Four spacers hold the two chassis plates of a service robot apart. Each stands on a 3 mm bracket that lies on the lower plate, and an M6 screw from below, through 6.6 mm holes in plate and bracket, reaches 9 mm into it. The upper plate's underside must lie 111 mm above that bracket. This plate is 4 mm thick and arrives fully loaded from the bench: it is lowered onto all the spacers at once, and the assembler can't see the holes well. Its holes may be up to 9 mm, and an M6 x 16 flange bolt with a 14.2 mm flange closes each from above.

The axial load is small, 150 N either way. The assembler has only hand tools and must be able to stop the part from turning. Dry, indoors. We need 4,000 a year.

At 150 N the stress is about 1 MPa, so handling shapes this part. Hexagon bar, 14 mm across flats, lets a spanner hold it with no extra machining. Aluminium 6061 saws and turns quickly and keeps the chassis light.

The shoulder is at 111 mm. Above it a pilot of 8.4 mm, 2.5 mm high and chamfered, finds a hole of 8.8 mm in the upper plate, with 0.2 mm of play all round. The 6.6 mm holes below let a spacer stand 0.3 mm off centre, so the lower screws are only lightly nipped at first. The chamfers can then push the spacers into line, and the loaded plate drops into place. The lower screws are tightened after that. The pilot stays 1.5 mm below the plate's top. The bolt's flange therefore clamps the plate on the shoulder and doesn't bottom on the pilot.

Both ends are tapped M6, 16 mm deep. That takes the 9 mm of the lower screw and the full reach of the upper bolt. The bar is sawn, then each end is faced, drilled and tapped in the lathe.

CAD program (build123d, mm):

```python
"""Post. A hexagon for the spanner; its pilot finds the load plate."""

from build123d import *

UP = (Align.CENTER, Align.CENTER, Align.MIN)
PITCH = {2.5: 0.45, 3: 0.5, 4: 0.7, 5: 0.8, 6: 1}
PLATE_T, BOTTOM_Z, LOAD_Z = 4, 42, 160
BOTTOM_TOP = BOTTOM_Z + PLATE_T
POST_FLATS = 14
POST_TAP = 16
POST_PILOT = (8.4, 2.5)
STEP_T = 3

shoulder = LOAD_Z - BOTTOM_TOP - STEP_T
length = shoulder + POST_PILOT[1]
with BuildPart() as post:
    with BuildSketch():
        RegularPolygon(POST_FLATS / 2, 6, major_radius=False)
    extrude(amount=shoulder)
    Cylinder(POST_PILOT[0] / 2, length, align=UP)
    chamfer(post.edges().sort_by(Axis.Z)[-1], 0.5)
    with Locations((0, 0, 0), (0, 0, length)):
        Cylinder(3, 2 * POST_TAP, mode=Mode.SUBTRACT)
        Cylinder((6 - PITCH[6]) / 2, 2 * (POST_TAP + 3 * PITCH[6]), mode=Mode.SUBTRACT)

result = post.part
```
